- Job: carries the rear idler of a printer's bed belt and lets the belt be tensioned.
- Datum: the idler's axis in its middle position; x along the axis, y to the rear, z up.
- Idler: inner ring 9 long with a 3 mm bore; flanges 13 across.
- Belt: 6 wide, both runs leave toward −y. Total pull 44 N, constant.
- Travel: 2.5 mm each way along y.
- Seat: a pocket 20.5 wide and 12.5 high, centred on the axis. It opens at y 8 and ends at y 19.5. Its rear wall is 3.5 thick, with a 3.4 mm hole on the centre line.
- Two ledges at the pocket's lower level, x 4.5 to 10 on each side, reach forward to y −3.
- Indoors, 15 to 30 °C. 6,000 a year.

The piece must slide, hold an axle at both ends and pass 44 N to one screw. It is a block 20 × 23 × 12 with a 9 mm slot, which leaves cheeks of 5.5 and a yoke of 10.

An M3 × 20 screw is the axle: clearance hole in one cheek, 2.4 pilot in the other. Each cheek takes 22 N. At the clearance hole that is 22 / (8.6 × 5.5) = 0.5 MPa.

An M3 × 12 screw through the pocket's rear wall draws the fork in. It reaches 6 mm into the yoke at mid-travel. Drawn fully in, its tip still stops 1.5 short of the idler's slot.

With 0.25 mm of play all round, the fork slides without tilting much. It is PLA, printed flat and solid, so that the belt pulls along the layers and not across them. The front edges are chamfered 2.5.

The model, in FreeCAD:

```python
"""Idler fork. Its origin is the middle of the Y belt's rear idler."""

import FreeCAD as App
import Part
from FreeCAD import Vector

LEAD_IN = 0.5
M3_PILOT = 2.4
M3_CLEAR = 3.4
IDLER_RING_L = 9
FORK_W = 20
FORK_H = 12
FORK_YOKE = (7, 17)


def block(x, y, z):
    """A box between two values of each coordinate."""
    size = [span[1] - span[0] for span in (x, y, z)]
    return Part.makeBox(*size, Vector(x[0], y[0], z[0]))


def barrel(axis, at, d, start, end, lead_in=0):
    """A cylinder along the axis through the point at; a hole's mouth, at start, may have a lead-in."""
    i = "xyz".index(axis)
    origin = Vector(*at[:i], start, *at[i:])
    way = Vector(*[float(axis == a) * (1 if end > start else -1) for a in "xyz"])
    shape = Part.makeCylinder(d / 2, abs(end - start), origin, way)
    if lead_in:
        shape = shape.fuse(Part.makeCone(d / 2 + lead_in, d / 2, lead_in, origin, way))
    return shape


def about(middle, size):
    return middle - size / 2, middle + size / 2


fork = block(about(0, FORK_W), (-FORK_H / 2, FORK_YOKE[1]), about(0, FORK_H))
fork = fork.makeChamfer(2.5, [
    e for e in fork.Edges
    if abs(e.CenterOfMass.y + FORK_H / 2) < 1e-4 and abs(e.Length - FORK_W) < 1e-4
])
fork = fork.makeChamfer(LEAD_IN, [
    e for e in fork.Edges if abs(e.CenterOfMass.y - FORK_YOKE[1]) < 1e-4
])
fork = fork.cut(block(about(0, IDLER_RING_L), (-FORK_H, FORK_YOKE[0]), about(0, FORK_H)))
fork = fork.cut(barrel("x", (0, 0), M3_CLEAR, -FORK_W / 2, 0))
fork = fork.cut(barrel("x", (0, 0), M3_PILOT, 0, FORK_W / 2))
fork = fork.cut(barrel("y", (0, 0), M3_PILOT, FORK_YOKE[1], FORK_YOKE[0], LEAD_IN))

result = fork.removeSplitter()
Part.show(result)
```
